A long hollow shaft takes a robot's wrist drive from a belt pulley down the forearm. Datum: its lower end.

- Lower end: slides on a 21.98 mm ground quill, 96 mm long, and drives it by a 5 mm wide key centred at 12 mm.
- A needle bearing, 16 mm outside and 10 mm long, sits inside from 701 to 711 mm and steadies a 12 mm rod that turns on its own through the whole shaft.
- Pulley: bore 25 mm, from 783 to 802 mm, keyed.
- Ball bearing 25 × 37 × 7 from 802 to 809 mm.
- Below the pulley, the shaft runs inside another rotating tube with a 32 mm bore.
- Peak torque 4.6 N m, speed up to 3,480 rpm.
- 60 a year.

Torque is small: at 4.6 N m the splice end sees under 2 MPa beyond its keyway and relief groove. Whirling at 3,480 rpm decides the diameter, so I use most of the 32 mm bore: 28 mm outside, 2 mm clear all round. The main bore is 15 mm, which clears the rod by 1.5 mm. Taken alone as a pin-ended beam of 757 mm, this tube whirls near 6,700 rpm. Quill and rod lower that, so the full line needs a run-up test.

Drawn S355 tube saves drilling 810 mm; only the ends are turned. The lower socket is reamed to 22 mm for 98 mm, long enough to keep quill and tube in line, with a keyway 22 mm long. If that keyway ended blind in the smooth socket, a slotting tool couldn't run out, so it ends in a relief groove 25.2 mm across, from 22 to 25 mm. The groove clears the keyway's corners, which reach 25.0 mm across; the 1.4 mm wall left there sees about 3 MPa. At the top the outside steps down to 25 mm, and the shoulder locates the pulley. The needle bearing's seat is 15.98 mm for a light press, reached through a 16.5 mm bore. The two ends are cut in separate clampings, so their runout has to be checked.

The model, in CadQuery:

```python
"""Bend tube; z runs up the forearm from the wrist's centre, so the tube's lower end, the brief's datum, lies at z = 600."""

import math
import cadquery as cq

KEY = (5, 3, 1.9)  # DIN 6885: wide, high, sunk; the thin tubes take one low key, and their hubs are broached to it
KEY_L = 14
LEAD = 0.5
PLAY = 0.04

FOREARM = 1220
PULLEY_W = 18
BEND_BELT_Z = FOREARM + 163
SPLICE = 600
SPLICE_L = 96
SPLICE_KEYWAY = 22
STEADY = 1300  # needle bearings steady the turn rod here and in the quill's end

# outside and inside are runs (diameter, up to z), the recess is (diameter, from z, width)
OUTSIDE = [(28, BEND_BELT_Z), (25, BEND_BELT_Z + 27)]
INSIDE = [(22, SPLICE + SPLICE_L + 2), (15, STEADY), (16 - PLAY / 2, STEADY + 12), (16.5, BEND_BELT_Z + 27)]
RECESS = (25.2, SPLICE + SPLICE_KEYWAY, 3)  # the keyway's slotting tool runs out here


def contour(start, runs, side):
    """Corners (r, z) of a turned outside (side 1) or bore (side -1), with a lead-in on each edge that stands out."""
    points, beyond = [], -side * math.inf
    for k, (d, end) in enumerate(runs):
        steps = [side * (d - (runs[j][0] if 0 <= j < len(runs) else beyond)) for j in (k - 1, k + 1)]
        first, last = (min(LEAD, step / 8) if step > 0 else 0 for step in steps)
        points += [(d / 2 - side * first, start), (d / 2, start + first), (d / 2, end - last), (d / 2 - side * last, end)]
        start = end
    return list(dict.fromkeys(points))


def turned(start, outside, inside, recess):
    """A turned piece with its recess."""
    d, z, width = recess
    points = contour(start, outside, 1) + contour(start, inside, -1)[::-1]
    return (
        cq.Workplane("XZ")
        .polyline(points)
        .close()
        .revolve(360, (0, 0, 0), (0, 1, 0))
        .cut(cq.Workplane("XY", origin=(0, 0, z)).circle(d / 2).extrude(width))
    )


def keyseat(d, z):
    floor = cq.Plane(origin=(d / 2 - KEY[2], 0, z), xDir=(0, 0, 1), normal=(1, 0, 0))
    return cq.Workplane(floor).slot2D(KEY_L, KEY[0]).extrude(KEY[1])


def keyway_top(d):
    return d / 2 + KEY[1] - KEY[2] + 0.15


def keyway(d, start, end):
    return cq.Workplane("XY", origin=(0, 0, start)).box(
        keyway_top(d), KEY[0] + PLAY, end - start, centered=(False, True, False)
    )


tube = (
    turned(SPLICE, OUTSIDE, INSIDE, RECESS)
    .cut(keyseat(25, BEND_BELT_Z + PULLEY_W / 2))
    .cut(keyway(22, SPLICE, SPLICE + SPLICE_KEYWAY))
)

result = tube
```
